We need the seal for the separator's manway. The cover sits inside the vessel, and the pressure presses it outward onto a flat-faced ring.

The opening is an oval of 406 × 305 mm: ends of 125 mm radius, joined smoothly by sides of 249 mm radius. Around it, the ring's face is 27 mm wide. The cover's flat rim starts at the edge of the opening and laps the ring by 22 mm all round. When closed, the two faces stand 4 mm apart.

The seal holds ammonia and compressor oil at 20.7 bar, with gas up to about 100 °C. The cover comes out whenever the separator elements are changed. Metal moulds are not worth their cost at 60 a year.

The seal is a flat oval ring cut from neoprene sheet, which stands ammonia and oil at this temperature. A steel-rule die cuts it in one piece. That avoids both a mould and a glued joint, which would be a place to leak.

It is 5 mm thick when free. Closing the cover to 4 mm squeezes it by a fifth, enough to take up small unevenness in the two faces.

Its inner edge follows the 406 × 305 mm opening and its outer edge lies 22 mm further out, at 450 × 349 mm. It thus uses the cover's whole flat rim. A wider ring would have no cover behind it, and a smaller hole would put rubber in the way of people and elements.

The pressure acts on the cover out to the seal's outer edge: 97,100 mm² of opening and 26,200 mm² of rubber. At 20.7 bar the cover thus presses with about 255 kN (123,300 mm² × 2.07 MPa). Over 26,200 mm² of rubber that is 9.7 MPa, well above the pressure to be sealed.

CAD program (FreeCAD, mm):

```python
"""Manway gasket."""

import math
import FreeCAD as App
import Part
from FreeCAD import Vector

Y = Vector(0, 1, 0)
SQUEEZED = 0.8
MANWAY, MANWAY_END_R = (203, 152.5), 125  # half axes of a 12 x 16 in opening, and the radius of its ends
MANWAY_LAP = 22
MANWAY_GASKET = 4


def both(half):
    return -half, half


def along_y(face, y0, y1):
    """Extrudes a face of x and z between two y."""
    return face.translated(Y * y0).extrude(Y * (y1 - y0))


def four_arcs(a, b, r):
    """An oval from its half axes and the radius of its ends: each arc's centre, radius, first angle and sweep."""
    side = ((a - r) ** 2 + b * b - r * r) / (2 * (b - r))
    half = math.degrees(math.atan2(side - b, a - r))
    return [((a - r, 0), r, -half, 2 * half), ((0, b - side), side, half, 180 - 2 * half), ((r - a, 0), r, 180 - half, 2 * half), ((0, side - b), side, 180 + half, 180 - 2 * half)]


def free_span(gap):
    """The faces of a flat gasket before it is squeezed into a gap."""
    return tuple(gap / 2 + half for half in both(gap / SQUEEZED / 2))


def manway_arcs():
    return four_arcs(*MANWAY, MANWAY_END_R)


def oval(grow):
    edges = []
    for (x, z), r, first, angle in manway_arcs():
        points = []
        for turn in (first, first + angle / 2, first + angle):
            t = math.radians(turn)
            points.append(Vector(x + (r + grow) * math.cos(t), 0, z + (r + grow) * math.sin(t)))
        edges.append(Part.Arc(*points).toShape())
    return Part.Face(Part.Wire(edges))


span = free_span(MANWAY_GASKET)
gasket = along_y(oval(MANWAY_LAP), *span).cut(along_y(oval(0), *span))

result = gasket
Part.show(result)
```
